A small air cylinder that pushes an electric screwdriver downward hangs on this piece, which stands out from the head's upright back plate. From the cylinder's axis and the underside of its nut, the plate's face lies 48 mm behind, with M4 screws coming through it 10.5 mm to the left and 9.5 mm to the right, 4 mm up; the cylinder's shoulder must sit 8 mm up, and its M10 x 1 nose is 8 mm long and is held by a nut 14 mm across flats and 4 mm thick. The cylinder pushes with 100 N, nothing may hang below the nut because the driver's slide rises there, the slide's sloping corner at its highest comes to 17 mm left of the axis at the level of the nut's underside, 27 to 35 mm behind the axis, the driver's body reaches to within 19 mm of the axis on the left, and 300 brackets are needed a year.

Nose and nut settle the shape. The nose is 8 mm long and the nut takes 4 of them, so only 4 mm of metal can lie between shoulder and nut. The back edge wants more, for M4 threads. I mill an 8 mm plate of 6061-T6 and step it down to 4 mm from below, from 11 mm behind the axis forward. The nut then ends level with the underside.

At the step the section is 25 x 4 mm: 100 N x 11 mm / 67 mm³ = 16 MPa. At the back edge the moment is 100 x 48 = 4,800 N mm, and the screws have only 4 mm of lever to the edge. That asks 600 N of each M4, which it carries easily, but it is the hardest-worked joint here.

The outline is 34 mm wide at the plate and narrows to 11 mm at its front, which keeps it clear of the driver. The slide's corner passes its left edge with 0.8 mm to spare. The hole is 10.2 mm.

CAD program (build123d, mm):

```python
"""Cylinder bracket. x is counted from the driver's axis, so the cylinder's axis stands at x = 37.5, y = 0; z = 0 is the underside of its nut, and the plate lies toward +y."""

from build123d import *

PITCH = {3: 0.5, 4: 0.7, 5: 0.8, 6: 1, 8: 1.25, 10: 1}  # M10 is the fine thread of the cylinder's nose
CORE = {3: 2.5, 4: 3.3, 5: 4.2, 6: 5, 8: 6.8}


def grid(firsts, seconds):
    return [(a, b) for a in firsts for b in seconds]


def shifted(pattern, a, b=0):
    return [(p + a, q + b) for p, q in pattern]


FLOOR_DEPTH, FLOOR_T = 30, 8
MOTOR_FACE = -FLOOR_DEPTH - FLOOR_T
X_LEVEL_Y = 430
ARM_REACH = 30
Z_LEVEL_Y = X_LEVEL_Y - ARM_REACH + MOTOR_FACE
Z_POST_H = 23
PLATE_T = 8
BIT_Y = 275
TOOL_BACK = Z_LEVEL_Y - Z_POST_H - PLATE_T - BIT_Y
TOOL_FACE = TOOL_BACK - PLATE_T
TOOL_X = (-32.5, 55.5)
CYLINDER_X = 37.5
SHELF_Z = 34  # height of the bracket's underside on the head; here the underside is z = 0
SHELF_OUTLINE = [(20, TOOL_FACE), (27, -7), (32, -13), (43, -13), (48, -7), (54, TOOL_FACE)]
SHELF_STEP, CYLINDER_NUT_H = 11, 4  # the bracket is thinned from this y forward, for the nut on the cylinder's nose
SHELF_SCREWS = grid((27, 47), [SHELF_Z + PLATE_T / 2])


def normal(way):
    return Vector(*[(name == way[1]) * int(way[0] + "1") for name in "XYZ"])


def face(way, level, pattern):
    """Places on a face that looks toward way; the pattern gives the other two coordinates in the order x, y, z."""
    k = "XYZ".index(way[1])
    return [Plane((*p[:k], level, *p[k:]), z_dir=normal(way)).location for p in pattern]


def block(xs, ys, zs, mode=Mode.ADD):
    with Locations((sum(xs) / 2, sum(ys) / 2, sum(zs) / 2)):
        Box(abs(xs[1] - xs[0]), abs(ys[1] - ys[0]), abs(zs[1] - zs[0]), mode=mode)


def drill(places, d, depth):
    with Locations(*places):
        Cylinder(d / 2, depth, align=(Align.CENTER, Align.CENTER, Align.MAX), mode=Mode.SUBTRACT)


def tap(places, size, depth):
    """A blind thread, with the tap drill's hole two pitches deeper."""
    drill(places, size, depth)
    drill(places, CORE[size], depth + 2 * PITCH[size])


def outline(points, radius=0):
    """A closed outline; a third number at a corner is that corner's own radius."""
    corners = [p[:2] for p in points]
    turning = sum(a[0] * b[1] - a[1] * b[0] for a, b in zip(corners, corners[1:] + corners[:1]))
    with BuildSketch(mode=Mode.PRIVATE) as sketch:
        Polygon(*(corners if turning > 0 else corners[::-1]), align=None)
        for p in points:
            if r := p[2] if len(p) > 2 else radius:
                fillet(sketch.vertices().sort_by_distance((*p[:2], 0))[0], r)
    return sketch.sketch


def prism(axis, sketch, span, mode=Mode.ADD):
    """Extrudes a sketch along an axis; the sketch's x and y are the other two coordinates in the order x, y, z."""
    plane, along = {"X": Plane.YZ, "Y": Plane.XZ, "Z": Plane.XY}[axis], normal("+" + axis)
    extrude(Pos(along * min(span)) * (plane * sketch), abs(span[1] - span[0]), dir=along, mode=mode)


with BuildPart() as part:
    prism("Z", outline(SHELF_OUTLINE), (0, PLATE_T))
    block(TOOL_X, (-TOOL_FACE, SHELF_STEP), (0, PLATE_T - CYLINDER_NUT_H), Mode.SUBTRACT)
    drill(face("+Z", PLATE_T, [(CYLINDER_X, 0)]), 10.2, PLATE_T)  # the cylinder's nose, M10 x 1
    tap(face("+Y", TOOL_FACE, shifted(SHELF_SCREWS, 0, -SHELF_Z)), 4, 10)

result = part.part
```
